Design the lamination for the stator of a four-pole induction motor. The finished stack is 140 mm long and runs at 120 Hz with 4.6 mWb per pole.

All sizes are from the shaft's axis. The housing's bore is 130 mm (0/−0.04), and the stack must be at least 0.10 mm larger so that it stays gripped when hot. The rotor is 77.3 mm across and needs a 0.35 mm gap. The winding needs 36 slots, each with about 54 mm² left inside 0.25 mm film for 48 wires of 0.8 mm, which are drawn in from the bore. A lock screw with a 4 mm dog comes in at twelve o'clock and ends 63 mm from the axis. The sheets must be lined up on a jig and joined into one stack before winding.

Build rate: 840,000 sheets a year.

At 840,000 a year a progressive die is the obvious tool. M400-50A, 0.5 mm thick with an insulating coat, keeps eddy currents within each sheet.

The slots widen outward so that the teeth stay parallel at 3.5 mm. Nine teeth a pole over about 133 mm of net iron then peak at π/2 × 4.6 mWb / 4,190 mm² = 1.7 T. The yoke behind the slots is 10.5 mm deep and carries half the flux at about 1.65 T. Slot feet are round, which suits folded film. Mouths of 2.2 mm let the 0.8 mm wires through.

The outside is 130.1 mm and may only grow as the die wears, so the grip never falls below 0.10 mm. Six half-round notches in the rim serve the jig and then take the weld seams. The keyway for the dog is 4.1 mm wide and leaves 8.4 mm of yoke, a short stretch that will saturate.

The model, in build123d:

```python
"""Stator sheet."""

import math
from build123d import *

SHEET = 0.5
STATOR_D = 130
STATOR_BORE = 78
STATOR_SHRINK = 0.1  # the least grip, to which the tolerances of the housing's bore (0/-0.04) and of the sheet (+0.11/0) only add; dropped into the housing at 150 C, on thermal compound, it stays tight at full load
LOCK_SLOT_W, LOCK_SLOT_R = 4.1, 63  # the lock screw's dog stands in a keyway along the stack
STATOR_SLOTS, SLOT_MOUTH, SLOT_LIP_R, SLOT_FOOT_R, TOOTH = 36, 2.2, 40.3, 51.8, 3.5
STACK_NOTCHES, STACK_NOTCH_D = 6, 3


def tan(angle):
    return math.tan(math.radians(angle))


def polar(r, angle):
    return r * math.cos(math.radians(angle)), r * math.sin(math.radians(angle))


SLOT_FLARE = 180 / STATOR_SLOTS  # each flank leans by half a slot pitch, so that the teeth are parallel


def slot_half_width(r, inset=0.0):
    return r * tan(SLOT_FLARE) - (TOOTH / 2 + inset) / math.cos(math.radians(SLOT_FLARE))


def slot_foot_radius(inset=0.0):
    return slot_half_width(SLOT_FOOT_R, inset) * math.cos(math.radians(SLOT_FLARE))


def slot_shape(inset=0.0, lip=SLOT_LIP_R):
    """A slot along X with a round foot; inset draws in its flanks and foot, and lip is where its mouth end lies."""
    dx, dy = polar(slot_foot_radius(inset), 90 + SLOT_FLARE)
    with BuildSketch() as sketch:
        with BuildLine():
            Polyline((SLOT_FOOT_R + dx, dy), (lip, slot_half_width(lip, inset)), (lip, -slot_half_width(lip, inset)), (SLOT_FOOT_R + dx, -dy))
            ThreePointArc((SLOT_FOOT_R + dx, -dy), (SLOT_FOOT_R + slot_foot_radius(inset), 0), (SLOT_FOOT_R + dx, dy))
        make_face()
    return sketch.sketch


def lock_slot():
    return Pos(0, STATOR_D / 2) * RectangleRounded(LOCK_SLOT_W, STATOR_D - 2 * LOCK_SLOT_R, 0.3, mode=Mode.PRIVATE)


keyway = lock_slot()
with BuildPart() as part:
    with BuildSketch():
        Circle((STATOR_D + STATOR_SHRINK) / 2)
        Circle(STATOR_BORE / 2, mode=Mode.SUBTRACT)
        with PolarLocations(0, STATOR_SLOTS):
            add(slot_shape(), mode=Mode.SUBTRACT)
        with PolarLocations(STATOR_BORE / 2, STATOR_SLOTS):
            Rectangle(4, SLOT_MOUTH, mode=Mode.SUBTRACT)
        with PolarLocations(STATOR_D / 2, STACK_NOTCHES):  # for the stacking jig and the seams that join the stack
            Circle(STACK_NOTCH_D / 2, mode=Mode.SUBTRACT)
        add(keyway, mode=Mode.SUBTRACT)
    extrude(amount=SHEET)

result = part.part
```
